This housing lets a shuttle launcher's body turn on its stand, ±32°. It holds two sealed bearings, 20 × 32 × 7 mm, tight on a steel spindle whose shoulder carries the lower one from below. The outer rings must slip in by hand.

Datum is the pan axis at the top face of the 3 mm steel base. The lower bearing lies at z −2 to 5, the upper at 38 to 45. The base has a 40.4 mm hole and four M5 threads on a 58 mm circle, at 45° to the shot.

Neighbours limit the room. The spindle widens to 50 mm below z −6, a gear turns above z 47, and a motor stands 30 mm behind the axis from z 4 upward. With someone leaning on it, the body puts 200 N down through the housing, with a 17 N m tilting moment. Indoor use; 2,000 a year.

The two bearing seats decide the process: they need an H7 fit and a common axis, so the housing is turned from 6061-T6 bar. The black anodising is masked off the seats.

The bearings sit 40 mm apart, so 17 N m puts 17/0.040 = 425 N on each. That is light for this size, and a 4 mm wall round the seats is enough. Between them the bore drops to 28 mm and leaves a shoulder at each end. The upper face of the lower seat rests on that bearing's outer ring, and so passes the body's weight to the spindle.

The 40 mm body drops through the base and centres itself there. Its flange is 69 mm across and 3 mm thick, which slips under the motor with 1 mm to spare. Chamfers of 0.5 mm lead the bearings in.

The model, in build123d:

```python
"""Pan housing. The outer rings of two 6804 bearings slip in against its shoulders.
The brief's datum, the top face of the base, lies at z = 55 here"""

from math import cos, radians, sin
from build123d import *

PLATE = 3
M5_CLEAR = 5.5
BASE_Z = 52
BASE_TOP = BASE_Z + PLATE
BEARING = (20, 32, 7)
BEARING_Z = (53, 93)
HOUSING_D, HOUSING_BORE, HOUSING_SEAT, HOUSING_FLANGE, HOUSING_PCD = 40, 28, BEARING[1] + 0.02, (69, 3), 58  # the seats are H7


def polar(r, angle, u=0, v=0):
    return u + r * cos(radians(angle)), v + r * sin(radians(angle))


def at_z(z):
    return Plane.XY.offset(z)


def outline(corners):
    """A flat shape through corners (u, v), or (u, v, radius) where they are rounded."""
    with BuildSketch() as shape:
        Polygon(*[c[:2] for c in corners], align=None)
        for u, v, r in (c for c in corners if len(c) == 3):
            fillet(shape.vertices().sort_by_distance((u, v, 0))[0], r)
    return shape.sketch


def lathe(points):
    """The solid of a profile (radius, z) turned about z."""
    return Solid.revolve((Plane.XZ * outline(points)).face(), 360, Axis.Z)


HOUSING_HOLES = [polar(HOUSING_PCD / 2, 45 + 90 * k) for k in range(4)]


def circles(*groups):
    """One sketch of round holes from groups of (diameter, centres)."""
    with BuildSketch() as holes:
        for d, centres in groups:
            with Locations(*centres):
                Circle(d / 2)
    return holes.sketch


r, seat, (flange_d, flange_t) = HOUSING_D / 2, HOUSING_SEAT / 2, HOUSING_FLANGE
low, high, floor, roof = BASE_Z, BEARING_Z[1] + BEARING[2], BEARING_Z[0] + BEARING[2], BEARING_Z[1]
with BuildPart() as housing:
    add(lathe([(seat + 0.5, low), (r - 0.5, low), (r, low + 0.5), (r, BASE_TOP), (flange_d / 2, BASE_TOP), (flange_d / 2, BASE_TOP + flange_t), (r, BASE_TOP + flange_t), (r, high - 0.5), (r - 0.5, high),
               (seat + 0.5, high), (seat, high - 0.5), (seat, roof), (HOUSING_BORE / 2, roof), (HOUSING_BORE / 2, floor), (seat, floor), (seat, low + 0.5)]))
    extrude(at_z(BASE_TOP) * circles((M5_CLEAR, HOUSING_HOLES)), flange_t, mode=Mode.SUBTRACT)

result = housing.part
```
